- Purpose: catch a 0.4 mm brass tube electrode arriving up to 1 mm off centre, then guide it.
- Housing: a steel shank. Depths run from its upper end face, where this piece must finish flush.
  - 0 to 2.5 mm: recess, 4.0 mm across.
  - 2.5 to 5.0 mm: bore, 2.60 mm H7, ending in a shoulder with a 0.2 mm corner radius.
  - Beyond: 1.6 mm passage.
- The shank's outside is a 5.995 mm locating land from 0.4 to 2 mm deep. It must not grow past 6.000 mm. The set screw's groove follows, from 2 to 6.4 mm deep and 5.5 mm across at its floor, which leaves a 1.45 mm wall round the 2.60 mm bore.
- Play: 0.01 mm at most round the tube once fitted, none in the housing.
- Loads: 1 N sideways, sliding at up to 1,000 rpm; 10 N outwards if the tube jams; 1,250 N from a set screw on the shank's outside, 4.2 mm deep.
- The tube is live at about 100 V, in deionised water; the shank must stay insulated from it.
- Quantity: 20,000 a year.

The wide catch and the tight fit want different diameters, so the insert has a head and a spigot. The 3.9 mm head stands 0.05 mm clear all round, with no pressure under the locating land. Only the spigot grips, at 2.615 mm in the 2.60 mm bore, deeper than that land.

It is zirconia, which insulates and resists wear: pressed and sintered, diamond-sized and polished inside, then ground outside true to the bore.

A 3.4 mm mouth catches a tube 1.5 mm off centre. A 30 degree funnel from there would need 5.6 mm, more than the 5 mm available, so a 90 degree cone narrows to 1.4 mm first. The 0.407 mm land is 1.9 mm long and opens into a 120 degree exit cone.

A 0.2 mm radius relieves the notch under the head. The last 0.6 mm tapers to 2.2 mm to clear the shoulder's corner. How the bore stands the set screw's push is to be tested.

The part in OpenSCAD (millimetres):

```openscad
// Entry insert.

$fn = 96;

CORNER_R = 0.2;  // at the spigot's root, under the head
SEAT_D = 2.6;  // the shank's bore, H7
INSERT_D = SEAT_D + 0.015;  // press fit, ground true to the bore: the seat centres it without play
ENTRY_INSERT_L = 5;
HEAD_D = 3.9;  // the entry insert's head
HEAD_L = 2.2;
LEAD_D = 2.2;  // taper on the end that goes in first, clears the seat's corner
LEAD_L = 0.6;
EDGE_BREAK = 0.05;  // against chipping
ELECTRODE_D = 0.4;
BORE_D = ELECTRODE_D + 0.007;  // the press fit closes it by 0.001, to 0.005 to 0.008 of play
ENTRY_MOUTH_D = 3.4;
MOUTH_ANGLE = 90;
FUNNEL_D = 1.4;
FUNNEL_ANGLE = 30;
EXIT_D = 1.2;
EXIT_ANGLE = 120;

// Length of a cone between two diameters, from its included angle.
function cone_length(wide, narrow, angle) = (wide - narrow) / 2 / tan(angle / 2);

// The points of a half section, from its diameters and heights.
function radii(outline) = [for (p = outline) [p[0] / 2, p[1]]];

// The inside of an insert that stands on its mouth, from the exit down.
function electrode_way(length, mouth_d, bore_d = BORE_D) =
    let (
        funnel_from = cone_length(mouth_d, FUNNEL_D, MOUTH_ANGLE),
        land_from = funnel_from + cone_length(FUNNEL_D, bore_d, FUNNEL_ANGLE),
        land_to = length - cone_length(EXIT_D, bore_d, EXIT_ANGLE)
    )
    [[EXIT_D, length], [bore_d, land_to], [bore_d, land_from], [FUNNEL_D, funnel_from], [mouth_d, 0]];

// Both edges of the head are chamfered.
head = [
    [HEAD_D - 2 * EDGE_BREAK, 0],
    [HEAD_D, EDGE_BREAK],
    [HEAD_D, HEAD_L - EDGE_BREAK],
    [HEAD_D - 2 * EDGE_BREAK, HEAD_L]
];

// The fillet at the spigot's root, from the head's face up.
root = [
    for (i = [0 : $fn / 4])
        let (a = 270 - i * 360 / $fn)
        [INSERT_D + 2 * CORNER_R * (1 + cos(a)), HEAD_L + CORNER_R * (1 + sin(a))]
];

spigot = [[INSERT_D, ENTRY_INSERT_L - LEAD_L], [LEAD_D, ENTRY_INSERT_L]];

module insert() {
    rotate_extrude()
        polygon(radii(concat(head, root, spigot, electrode_way(ENTRY_INSERT_L, ENTRY_MOUTH_D))));
}

insert();
```
